The barrel of a cast aluminium power connector is open at the end opposite its socket. This piece closes it for good, once the contacts have been fitted through the opening.

- The opening is a turned bore of 36 H7 with a 0.5 mm lead-in chamfer. It is 5.7 mm deep on the side of the connector's foot and 6.7 mm opposite, as the wall is drafted inside. The barrel's end face round it is flat and 48 mm wide.
- Behind the bore are live leads, so nothing may reach further in than 5.5 mm.
- It must hold without screws or glue, and keep out coolant splash (IP65).
- The end face is in plain view on the motor.
- Handling knocks only; no working load.
- 6,000 a year.

I make the lid a thin cup that grips the bore like a core plug. It is turned from 6061-T6 bar, which gives the fit directly and a clean show face, and needs no tooling.

The cup is 36.1 mm across, so it is pressed in with 0.1 mm of interference. Hollowing it to a wall of about 1.5 mm lets it yield a little instead of bursting the casting. Even if the cup took up all the strain, 0.1 / 36 of 69 GPa is 190 MPa, below the alloy's yield. It enters 5 mm, half a millimetre short of the limit, and its end is tapered to start in the bore.

A 46 mm rim, 1.2 mm thick, stops it on the barrel's face and hides the joint. The seal is metal on metal, so tightness has to be proved by a spray test.

The model, in OpenSCAD:

```openscad
// Power connector lid.

$fn = 96;

eps = 0.01;

LEAD = 0.5;  // lead-in chamfers
LID_D = 46;
LID_T = 1.2;
// a cup that grips like a core plug
LID_SEAT_D = 36;
LID_GRIP = 0.1;
LID_L = 5;
LID_WALL = 1.5;
LID_HOLLOW = 4.5;

LID_R = (LID_SEAT_D + LID_GRIP) / 2;

// (radius, z) points, to be revolved about Z
LID_CUT = [
    [0, -LID_L],
    [LID_R - LEAD, -LID_L],
    [LID_R, 2 * LEAD - LID_L],
    [LID_R, 0],
    [LID_D / 2, 0],
    [LID_D / 2, LID_T],
    [0, LID_T]
];

module lid() {
    difference() {
        rotate_extrude() polygon(LID_CUT);
        translate([0, 0, -LID_L - eps])
            cylinder(r = LID_SEAT_D / 2 - LID_WALL, h = LID_HOLLOW + eps);
    }
}

lid();
```
